- Fixed gear on the knuckle axis of a hand exoskeleton. A link turns round it, and a gear in the link rolls on its teeth.
- Datum: the inner end of the arm's post, z toward the hand. All in mm.
- The post has a 6 mm seat, 1.2 deep, and an M4 thread. The screw's head comes down at z = 10.6.
- Mating gear: 24 teeth, module 0.8, 20°, axis 16.8 away, teeth from z = 3.1 to 5.6.
- The link's cover, z = 5.8 to 7.3, turns on this piece with a 9 mm bore.
- A fixed acetal cheek, z = 7.6 to 9.6, has a hexagon 7 across flats that must stop it from turning.
- A cap on the cheek, z = 9.6 to 10.6, surrounds this piece with a 6.2 mm bore.
- Tooth load: 120 N, both ways, for a million cycles; greased for life.
- Needed: 400 a year.

One turned piece does four jobs along 11.6 mm, so every diameter shares one axis.

- A spigot, 5.98 mm across and 1 mm long, centres it in the post. The stub above carries the teeth to their height.
- The centre distance sets 18 teeth. They are 2.5 mm wide, as are the mating gear's.
- An 8.94 mm journal gives the cover 0.03 mm of play a side.
- The hexagon, 6.98 mm across flats, keys the gear to the cheek against 120 N × 7.2 mm = 0.86 Nm. Alone it would not last: on 1.9 mm of acetal that makes some 56 MPa at the corners, where acetal yields at about 65 and stands only about 30 for a million reversals. So the screw's clamp must carry the load. There are three teeth to each flat, and they are hobbed in line with it, so the gear is timed in any of its six positions.
- A 6 mm nose reaches z = 10.6, where the screw bears on it and clamps the gear to the post through a 4.3 mm bore. Tightened to 2 Nm, the screw pulls with about 2.5 kN, and the post's face, clean and dry, holds 2500 N × 0.15 × 3.5 mm = 1.3 Nm.

16MnCr5 is hardened on the teeth only, where the mating gear presses.

The part in build123d (millimetres):

```python
"""Sun gear. The hub screw bears on its nose and clamps it to the arm's post; the cheek keys it, and the link turns on its hub."""

import math
from build123d import *

CLEAR = {2: 2.2, 2.5: 2.7, 3: 3.2, 4: 4.3}
MODULE = 0.8
SUN_TEETH = 18
PRESSURE_ANGLE, BACKLASH = 20, 0.03
LINK_GEAR_W = 2.5
POST_D = 7.96
SUN_HEX = 7
HEX_PLAY = 0.02
RUNNING = 0.03  # a side, where a hub turns in a bore
ARM_Y = 71.5
ARM_T = 6.5
COVER_Y = ARM_Y - ARM_T
GAP = 0.3  # between the layers of a hub
LINK_T = 5.5
LINK_Y = COVER_Y - GAP
LINK_FOOT = 2.8
LID_Y = LINK_Y - LINK_T
LID_T = 1.5
CHEEK_Y = LID_Y - LID_T - GAP
CHEEK_T = 3
CAP_BOSS_H = 1
SUN_SPIGOT_D = 6
SUN_SPIGOT_L = 1
SUN_STUB_L = GAP + LINK_FOOT
SUN_HUB_D = 9
SUN_SHOULDER = COVER_Y - CHEEK_Y
SUN_L = SUN_SHOULDER + CHEEK_T
SUN_HEX_END = SUN_L - CAP_BOSS_H - 0.1
BASE = (Align.CENTER, Align.CENTER, Align.MIN)
HANG = (Align.CENTER, Align.CENTER, Align.MAX)


def polar(radius, angle, centre=(0, 0)):
    return centre[0] + radius * math.cos(math.radians(angle)), centre[1] + radius * math.sin(math.radians(angle))


def holes(places, d, z0, z1, plane=Plane.XY):
    with Locations(plane.offset(z0)), Locations(*places):
        Cylinder(d / 2, z1 - z0, align=BASE, mode=Mode.SUBTRACT)


def gear_outline(module, count):
    """Involute teeth, the first on the x axis."""
    pitch, angle = module * count / 2, math.radians(PRESSURE_ANGLE)
    base, tip, root = pitch * math.cos(angle), pitch + module, pitch - 1.25 * module

    def half(radius):
        roll = math.acos(min(1, base / radius))
        return math.degrees((math.pi * module / 2 - BACKLASH) / (2 * pitch) + math.tan(angle) - angle - math.tan(roll) + roll)

    low = max(base, root)
    with BuildSketch() as teeth:
        with BuildLine():
            for at in (k * 360 / count for k in range(count)):
                for way in (-1, 1):
                    ThreePointArc(*[polar(r, at + way * half(r)) for r in (low, (low + tip) / 2, tip)])
                    if low > root:
                        Line(*[polar(r, at + way * half(low)) for r in (root, low)])
                CenterArc((0, 0), tip, at - half(tip), 2 * half(tip))
                CenterArc((0, 0), root, at + half(low), 360 / count - 2 * half(low))
        make_face()
    return teeth.sketch


def hexagon(flats):
    with BuildSketch() as shape:
        RegularPolygon(flats / 2, 6, major_radius=False)
    return shape.sketch


with BuildPart() as sun:
    Cylinder((SUN_SPIGOT_D - HEX_PLAY) / 2, SUN_SPIGOT_L, align=HANG)
    Cylinder(POST_D / 2, SUN_STUB_L, align=BASE)
    extrude(Plane.XY.offset(SUN_STUB_L) * gear_outline(MODULE, SUN_TEETH), LINK_GEAR_W)
    with Locations((0, 0, SUN_STUB_L)):
        Cylinder(SUN_HUB_D / 2 - RUNNING, SUN_SHOULDER - SUN_STUB_L, align=BASE)
    extrude(Plane.XY.offset(SUN_SHOULDER) * hexagon(SUN_HEX - HEX_PLAY), SUN_HEX_END - SUN_SHOULDER)
    Cylinder(SUN_SPIGOT_D / 2, SUN_L, align=BASE)
    holes([(0, 0)], CLEAR[4], -SUN_SPIGOT_L, SUN_L)

result = sun.part
```
